Turned by a handwheel, this nut draws a valve stem up and down without travelling itself.

Heights from the lower face of the fixed bush it runs in:
- Bush: bore 32, with a flat lower face out to 39. A grease hole enters at 6.
- A thrust washer's top face lies at 12.5. The wheel's hub runs on it.
- Hub: hexagon hole 27 across flats, 14 high, clamped by a lock nut M25 × 1.5, 7 high.
- Stem: Tr18 × 4 left hand, stainless. Its 24 mm fork comes up from below and must stop at 2.
- Below the bush, 4.5 of height is free.
- Loads: 31 N m from the wheel, 7.6 kN along the stem in either direction.
- Greased twice a year; worked by hand.

Brass runs well on a stainless stem and cuts freely, so one bar gives the bearing, both threads and the hexagon.

A collar of 39 × 4 below the bush takes the thrust when shutting. When opening, the hub takes it on the washer. The shoulder for the hub is 13 above the collar, which leaves 0.5 of end float. The journal is 31.88, with a groove 2.5 wide at the grease hole.

The hexagon is 26.9 across flats and 11 long, and 31 N m loads its flats to about 27 MPa near the corners. The relief beyond it starts inside the hub, so the lock nut clamps the hub and does not run out of thread.

A recess of 25 × 6 lets the fork in and stops it at 2. The thread fills the remaining length. The thinnest wall, 2.15, is at the lock thread's relief. The opening thrust passes there to the lock nut, at no more than 7,600 / 139 = 55 MPa.

CAD program (FreeCAD, mm):

```python
"""Stem nut; z = 0 is the collar's underside, 4 below the bush's lower face."""

from math import cos, radians, sin, tan
import FreeCAD as App
import Part
from FreeCAD import Vector

GATE_TOP = 169.5
STROKE, LIFT = 64, 14  # the stem's full travel, and its height above shut in the position used here
HEAD_BOLT_X = 239
HEAD_H = 20
GREASE_Z = 15.5
HEAD_X = HEAD_BOLT_X - HEAD_H / 2
LEAD = 4
THREAD_DEPTH = 2.25
THREAD_ROOT = 1.4
FLANK = 15
NUT_BORE = 14
STEM_CHAMFER = 2.5
FORK_L = 31
FORK_DEPTH = 24
STEM_X = LIFT + GATE_TOP - FORK_DEPTH
STEM_START = FORK_L + LEAD  # where the stem's thread groove begins, from the fork's lower end
COLLAR_D, COLLAR_H, JOURNAL_D, FORK_ROOM_D, FORK_ROOM_H = 39, 4, 32, 25, 6
THRUST_T = 2
RUNNING_PLAY = 0.12
END_FLOAT = 0.5
HUB_FLATS, HUB_CORNERS, HUB_PLAY, HUB_NIP = 27, 30.5, 0.1, 0.5  # the hexagon that the wheel drives by
GREASE_GROOVE_D, GREASE_GROOVE_W = 30, 2.5
LOCK_THREAD = 25
NUT_L = 40.5
LOCK_RELIEF_D, LOCK_RELIEF_L = 22.8, 2.5
NUT_X = STEM_X + FORK_L + STROKE - LIFT - FORK_ROOM_H
BUSH_X = NUT_X + COLLAR_H
BUSH_L = HEAD_X + HEAD_H - BUSH_X
SHOULDER = COLLAR_H + BUSH_L + THRUST_T + END_FLOAT
GREASE_X = HEAD_X + GREASE_Z
HUB_H = 14
WHEEL_TURN = -20
HUB_SEAT_END = SHOULDER + HUB_H - HUB_NIP - LOCK_RELIEF_L
NUT_START = (STEM_X + STEM_START + LEAD / 2 - NUT_X - LEAD * WHEEL_TURN / 360) % LEAD


def outline(points):
    """A closed wire through points of (radius, z), in the XZ plane."""
    return Part.makePolygon([Vector(x, 0, z) for x, z in [*points, points[0]]])


def turned(points):
    """Revolves an outline of (radius, z) about z."""
    return Part.Face(outline(points)).revolve(Vector(0, 0, 0), Vector(0, 0, 1), 360)


def thread_turns(root_r, outward, turns):
    """Left-hand turns of the trapezoidal groove, which opens outward (1) or inward (-1) from its root."""
    depth = THREAD_DEPTH + 0.25
    mouth_r, mouth = root_r + outward * depth, THREAD_ROOT / 2 + depth * tan(radians(FLANK))
    helix = Part.makeLongHelix(LEAD, turns * LEAD, root_r, 0, True)
    profile = outline([(root_r, -THREAD_ROOT / 2), (root_r, THREAD_ROOT / 2), (mouth_r, mouth), (mouth_r, -mouth)])
    thread = helix.makePipeShell([profile], True, True)
    if thread.Volume < 0:  # the sweep can come out inside out
        thread.reverse()
    return thread


def nut_outline():
    """The stem nut's outside as (radius, z), from the collar up."""
    journal, seat, thread = (JOURNAL_D - RUNNING_PLAY) / 2, HUB_CORNERS / 2, LOCK_THREAD / 2
    return [(COLLAR_D / 2, 0), (COLLAR_D / 2, COLLAR_H), (journal, COLLAR_H), (journal, SHOULDER), (seat, SHOULDER), (seat, HUB_SEAT_END),
            (LOCK_RELIEF_D / 2, HUB_SEAT_END), (LOCK_RELIEF_D / 2, HUB_SEAT_END + LOCK_RELIEF_L), (thread, HUB_SEAT_END + LOCK_RELIEF_L),
            (thread, NUT_L - 1), (thread - 1, NUT_L)]


def make_ring(bore, outside, height):
    return turned([(bore / 2, 0), (outside / 2, 0), (outside / 2, height), (bore / 2, height)])


r, c = NUT_BORE / 2, STEM_CHAMFER
nut = turned([(FORK_ROOM_D / 2, 0), *nut_outline(), (r + c, NUT_L), (r, NUT_L - c),
              (r, FORK_ROOM_H + c), (r + c, FORK_ROOM_H), (FORK_ROOM_D / 2, FORK_ROOM_H)])

# the hexagon
corner_r = (HUB_FLATS - HUB_PLAY) / 2 / cos(radians(30))
corners = [Vector(corner_r * cos(radians(a)), corner_r * sin(radians(a)), SHOULDER) for a in range(0, 360, 60)]
hexagon = Part.Face(Part.makePolygon(corners + corners[:1])).extrude(Vector(0, 0, HUB_H))
nut = nut.cut(Part.makeCylinder(JOURNAL_D / 2, HUB_H, Vector(0, 0, SHOULDER)).cut(hexagon))

# the grease groove
groove = make_ring(GREASE_GROOVE_D, JOURNAL_D, GREASE_GROOVE_W)
nut = nut.cut(groove.translated(Vector(0, 0, GREASE_X - NUT_X - GREASE_GROOVE_W / 2))).removeSplitter()

# the stem thread, which starts and ends clear of the nut's material
thread = thread_turns(r + THREAD_DEPTH, -1, int(NUT_L / LEAD) + 1)
nut = nut.cut(thread.translated(Vector(0, 0, NUT_START)))

result = nut
Part.show(result)
```
